- Joins a robot's upper arm to its forearm and houses two joint drives. Datum: where the elbow axis (y) and the forearm's roll axis (z) cross.
- Elbow drive: seats at y = 78 mm on a 170 mm register, 4 mm deep, with six M6 on a 158 mm circle. They stand 50° apart and leave a 110° gap at the motor; a 5 mm dowel lies on the same circle, opposite the motor. Its 64 mm motor reaches in 124 mm (128 with its socket), 45 mm off the axis toward +x.
- Roll drive: seats at z = 107 mm on a 120 mm register, 4 mm deep, with six M4 and a 4 mm dowel on a 112 mm circle, at the same angles from its motor. Its rim is 124 mm across, with oil plugs on its +x and -x sides at z = 126. Its 46 mm motor reaches in 116 mm (136 with its socket), 32 mm off the axis toward -x.
- The forearm turns just above z = 166.
- Motor plugs must be reachable by hand.
- Worst load: about 1.6 kN m of bending in the forearm's end, when the stretched arm hits an end stop.
- Sparks and dust, IP65. As light as possible.
- 40 a year; little money for tooling.

Two motors crossing inside one shell call for a hollow shape that would be wasteful to mill from solid. At 40 a year I sand-cast it in A356 round one core. A die would never pay for itself.

The body is a barrel of 88 mm radius along the elbow axis, with a neck that narrows from 80 to 69 mm radius and ends at z = 164, 2 mm short of the forearm. Walls are 8 mm. Below the roll drive's seat the neck is 154 mm across, so 1.6 kN m gives about 13 MPa.

Three flanges are milled: both drive seats, and a slanted cover face opposite the elbow drive. Its 124 mm mouth lets a hand reach the plugs. Each drive's opening has a notch for the motor to pass. The neck rises round the roll drive's rim and would hide its oil plugs, so two M12 ports go through it in line with them.

The part in CadQuery (millimetres):

```python
"""Elbow."""

import math
import cadquery as cq

FOREARM_OFFSET = 50
LEAD_IN = 0.5
PITCH = {3: 0.5, 4: 0.7, 5: 0.8, 6: 1, 8: 1.25, 10: 1.5, 12: 1.75}
TAP_DRILL = {3: 2.5, 4: 3.3, 5: 4.2, 6: 5, 8: 6.8, 10: 8.5, 12: 10.2}
DRILL_POINT = 140


class LARGE:
    thick = 38


class MEDIUM:
    step_r, thick = 85, 32
    bolt_r, bolt = 79, (6, 35)
    seat_r, notch_r, seat = 72, 79, 16
    case_dowel = (5, 16)


class SMALL:
    outer_r, step_r, thick, chamber = 62, 60, 28, 13
    bolt_r, bolt = 56, (4, 30)
    seat_r, notch_r, seat = 50, 57, 12
    height = 34
    case_dowel = (4, 12)


HOUSING_STEP = 4
OUTPUT_PILOT = 3
BOLT_ANGLES, NOTCH_ANGLE = (55, 105, 155, 205, 255, 305), 40
OIL_PLUG = (8, 1, 8)
ACCESS_PLUG = (12, 1.5, 10)
SHOULDER_FACE = 126
COVER_FLANGE = 13
COVER_THREAD = 8.5
EARTH_TAB = (10, 8, 13)  # behind the flange: the stud's distance inside the mouth, and the tab's radius and thickness
ELBOW_R, ELBOW_COVER_Y, ELBOW_SLANT, ELBOW_END, ELBOW_WALL, NECK_BLEND = 88, -66, 12, 164, 8, 4
ELBOW_NECK = [(80, 0), (77, 85), (69, ELBOW_END)]  # (radius, z)
FOREARM_START = 166


class ELBOW_COVER:
    r, mouth_r, screw_r, turn, earth = 86, 62, 70, 81, 180
    seat = cq.Plane(
        origin=(0, ELBOW_COVER_Y, 0), xDir=(1, 0, 0),
        normal=(0, -math.cos(math.radians(ELBOW_SLANT)), -math.sin(math.radians(ELBOW_SLANT))))


def polar(r, angle):
    return r * math.cos(math.radians(angle)), r * math.sin(math.radians(angle))


def ring_of(r, count, start=0):
    return [polar(r, start + 360 * k / count) for k in range(count)]


def round_piece(*corners):
    """A round piece about Z, from (radius, z) corners."""
    return cq.Workplane("XZ").polyline(corners).close().revolve(360, (0, 0, 0), (0, 1, 0))


def bore(d, depth, lead_in):
    """A flat-bottomed or through hole, down from the origin."""
    return round_piece((0, 0), (d / 2 + lead_in, 0), (d / 2, -lead_in), (d / 2, -depth), (0, -depth))


def tapped(d, depth):
    """A blind thread, over its tap drill's hole."""
    r, floor = TAP_DRILL[d] / 2, -depth - 2 * PITCH[d]
    return round_piece(
        (0, 0), (d / 2, 0), (d / 2, -depth), (r, -depth), (r, floor),
        (0, floor - r / math.tan(math.radians(DRILL_POINT / 2))))


def reamed(d, depth):
    """A blind hole for a dowel, with the drill's point."""
    return round_piece(
        (0, 0), (d / 2, 0), (d / 2, -depth - 0.5),
        (0, -depth - 0.5 - d / 2 / math.tan(math.radians(DRILL_POINT / 2))))


def placed(tool, plane, *points):
    """Copies of a tool at points given in a plane's own coordinates."""
    return cq.Workplane(plane).pushPoints(points).eachpoint(lambda at: tool.val().moved(at), True)


MODULE_Y = SHOULDER_FACE - HOUSING_STEP + LARGE.thick
AXIS_4_LEVEL = FOREARM_START + OUTPUT_PILOT - SMALL.height
ELBOW_FACE = MODULE_Y - FOREARM_OFFSET - MEDIUM.thick + HOUSING_STEP
SEAT_3 = cq.Plane(origin=(0, MODULE_Y - FOREARM_OFFSET, 0), xDir=(1, 0, 0), normal=(0, 1, 0))
SEAT_4 = cq.Plane(origin=(0, 0, AXIS_4_LEVEL), xDir=(-1, 0, 0), normal=(0, 0, 1))


def seat_opening(m):
    """A round opening with a notch that lets the motor pass."""
    r, notch = m.seat_r, m.notch_r
    ends = [polar(notch - 2.5, side * (NOTCH_ANGLE - 7)) for side in (-1, 1)]
    return (
        cq.Workplane("XY")
        .moveTo(*ends[0])
        .threePointArc((notch, 0), ends[1])
        .lineTo(*polar(r, NOTCH_ANGLE + 6))
        .threePointArc((-r, 0), polar(r, -NOTCH_ANGLE - 6))
        .close()
        .extrude(-m.seat)
        .edges("|Z").edges(">X")
        .fillet(12)
    )


def seat_thread(m):
    return m.bolt[1] - (m.thick - m.bolt[0] - 0.5) + 1.5 * PITCH[m.bolt[0]] + 0.05


def cut_module_seat(body, m, seat):
    floor = -m.thick
    bolts = [(*polar(m.bolt_r, angle), floor) for angle in BOLT_ANGLES]
    return (
        body
        .cut(placed(bore(2 * m.step_r, HOUSING_STEP, LEAD_IN), seat, (0, 0, floor + HOUSING_STEP)))
        .cut(placed(seat_opening(m), seat, (0, 0, floor)))
        .cut(placed(tapped(m.bolt[0], seat_thread(m)), seat, *bolts))
        .cut(placed(reamed(m.case_dowel[0], m.case_dowel[1] / 2), seat, (-m.bolt_r, 0, floor)))
    )


def earth_tab(cover):
    inset, r, thick = EARTH_TAB
    x0, x1, r1 = cover.mouth_r - inset, cover.r - 2 * r + 5, r + 2
    c = (r - r1) / (x1 - x0)
    s = math.sqrt(1 - c * c)
    return (
        cq.Workplane(cover.seat)
        .transformed(rotate=(0, 0, cover.earth), offset=(0, 0, -COVER_FLANGE - 1))
        .moveTo(x0 + r * c, -r * s)
        .lineTo(x1 + r1 * c, -r1 * s)
        .threePointArc((x1 + r1, 0), (x1 + r1 * c, r1 * s))
        .lineTo(x0 + r * c, r * s)
        .threePointArc((x0 - r, 0), (x0 + r * c, -r * s))
        .close()
        .extrude(-thick)
    )


def cut_cover_seat(body, cover):
    # the link's earth stud, which a driver reaches through the mouth
    earth = (*polar(cover.mouth_r - EARTH_TAB[0], cover.earth), -COVER_FLANGE - 1)
    return (
        body
        .cut(placed(tapped(5, 8.5), cover.seat, earth))
        .cut(placed(bore(2 * cover.mouth_r, COVER_FLANGE + 1, 1), cover.seat, (0, 0, 0)))
        .cut(placed(tapped(5, COVER_THREAD), cover.seat, *ring_of(cover.screw_r, 2, cover.turn)))
    )


def across(y):
    return cq.Workplane(cq.Plane(origin=(0, y, 0), xDir=(0, 0, -1), normal=(0, -1, 0)))


def elbow_body():
    """Barrel and neck."""
    root, middle, top = ELBOW_NECK
    neck = (
        cq.Workplane("XZ")
        .moveTo(0, 0)
        .lineTo(*root)
        .threePointArc(middle, top)
        .lineTo(0, ELBOW_END)
        .close()
        .revolve(360, (0, 0, 0), (0, 1, 0))
        .rotate((0, 0, 0), (0, 0, 1), 90)
    )
    return (
        across(ELBOW_FACE).circle(ELBOW_R).extrude(2 * ELBOW_R + 20)
        .union(neck)
        .cut(cq.Workplane(ELBOW_COVER.seat).circle(ELBOW_R + 30).extrude(120))
        .edges("%BSPLINE")
        .fillet(NECK_BLEND)
    )


def elbow_room(wall):
    """The room inside barrel and neck, between the three flanges."""
    face, end = ELBOW_FACE - HOUSING_STEP - MEDIUM.seat, AXIS_4_LEVEL - SMALL.thick - SMALL.seat
    root, middle = [(r - wall, z) for r, z in ELBOW_NECK[:2]]
    neck = round_piece((0, 0), root, middle, (middle[0] - 1.5, end), (0, end)).rotate((0, 0, 0), (0, 0, 1), 90)
    return (
        across(face).circle(ELBOW_R - wall).extrude(2 * ELBOW_R + 20)
        .union(neck)
        .cut(across(face + 40).circle(ELBOW_R + 2).extrude(40))
        .cut(cq.Workplane(ELBOW_COVER.seat).workplane(offset=-COVER_FLANGE).circle(ELBOW_R + 30).extrude(120))
        .cut(earth_tab(ELBOW_COVER))
    )


NECK_BORE_R, NECK_PORT_R = SMALL.outer_r + 0.5, 73.3
NECK_PORT_Z = AXIS_4_LEVEL + OIL_PLUG[0] / 2 - SMALL.chamber  # over the oil ports of the roll drive, which is axis 4

elbow = elbow_body().cut(elbow_room(ELBOW_WALL))
neck_bore = bore(2 * NECK_BORE_R, ELBOW_END - (AXIS_4_LEVEL - SMALL.thick + HOUSING_STEP), LEAD_IN)
elbow = elbow.cut(neck_bore.translate((0, 0, ELBOW_END)))
elbow = cut_module_seat(elbow, MEDIUM, SEAT_3)
elbow = cut_module_seat(elbow, SMALL, SEAT_4)
elbow = cut_cover_seat(elbow, ELBOW_COVER)
elbow = elbow.cut(
    cq.Workplane("YZ", origin=(0, 0, NECK_PORT_Z)).circle(ACCESS_PLUG[0] / 2).extrude(NECK_PORT_R + 2, both=True))

result = elbow
```
